An acoustic beacon has to sit on top of a short mast on our underwater robot, and the crew sets its tilt at the site, normally 55° from upright. I need the piece that joins the two.

The beacon is a plain cylinder, 42 mm across and 58 mm long, and weighs 170 g in air. The mast is a 20 × 20 mm slotted post. Take as datum the point on the centreline of its side face, 10 mm below the top, where an M5 nut sits in the slot. The beacon must clear the post at every tilt from upright to horizontal, and must come out for service without losing the tilt. It works in fresh water down to 100 m, and the only other loads are knocks in handling. One a year.

Two separate screws keep the two settings apart: one pinches the beacon, the other fixes the tilt. That gives a ring with a flat arm, printed in PA12 powder, since a single piece repays no tool and nylon does not corrode.

The post's top corner is 14.1 mm from the pivot and the ring's outside radius is 25 mm, so the beacon's axis must stand more than 39.1 mm away. I put it at 42 mm, which leaves 2.9 mm at any tilt.

The ring has a 4 mm wall and is 16 mm wide, with a 1.5 mm slit between two lugs for an M4 screw and nut. The arm is 5 mm thick and lies flat on the post's side. Its 5.5 mm hole keeps 5.25 mm of nylon on both sides and at the end. The beacon's 1.7 N at 42 mm is only 0.07 N m for the M5 screw to hold by friction.

The part in CadQuery (millimetres):

```python
"""Beacon clamp. A pinch ring whose arm lies against the post's side and is set to any tilt by the arm's one screw.

The origin is the ring's centre and Z the beacon's axis; the datum on the post's side face is at (-2.5, -42, 0).
"""

import cadquery as cq

CLEAR = {3: 3.4, 4: 4.5, 5: 5.5}
PLATE_T = 5
CLAMP_WALL = 4
CLAMP_LUG = 11
CLAMP_LUG_W = 16
CLAMP_SLIT = 1.5
BEACON_D = 42
BEACON_REACH = 42
BEACON_RING = 16


def through(y, screw, depth):
    """A clearance hole along X, centred on the part's middle plane."""
    return cq.Workplane("YZ", origin=(-depth / 2, y, 0)).circle(CLEAR[screw] / 2).extrude(depth)


def pinch_y(bore):
    return bore / 2 + CLAMP_WALL + CLAMP_LUG / 2 - 0.5


outer, y = BEACON_D / 2 + CLAMP_WALL, pinch_y(BEACON_D)

ring = cq.Workplane("XY", origin=(0, 0, -BEACON_RING / 2)).circle(outer).extrude(BEACON_RING)
arm = cq.Workplane("XY", origin=(0, -BEACON_REACH - 8, 0)).box(
    PLATE_T, BEACON_REACH + 8, BEACON_RING, centered=(True, False, True)
)
lug = cq.Workplane("XY").box(CLAMP_LUG_W, outer + CLAMP_LUG, BEACON_RING, centered=(True, False, True))
bore = cq.Workplane("XY", origin=(0, 0, -BEACON_RING / 2)).circle(BEACON_D / 2 + 0.02).extrude(BEACON_RING)
slit = cq.Workplane("XY").box(CLAMP_SLIT, BEACON_D, BEACON_RING, centered=(True, False, True))

result = (
    ring.union(arm)
    .union(lug)
    .cut(bore)
    .cut(slit)
    .cut(through(y, 4, CLAMP_LUG_W))
    .cut(through(-BEACON_REACH, 5, PLATE_T))
)
```
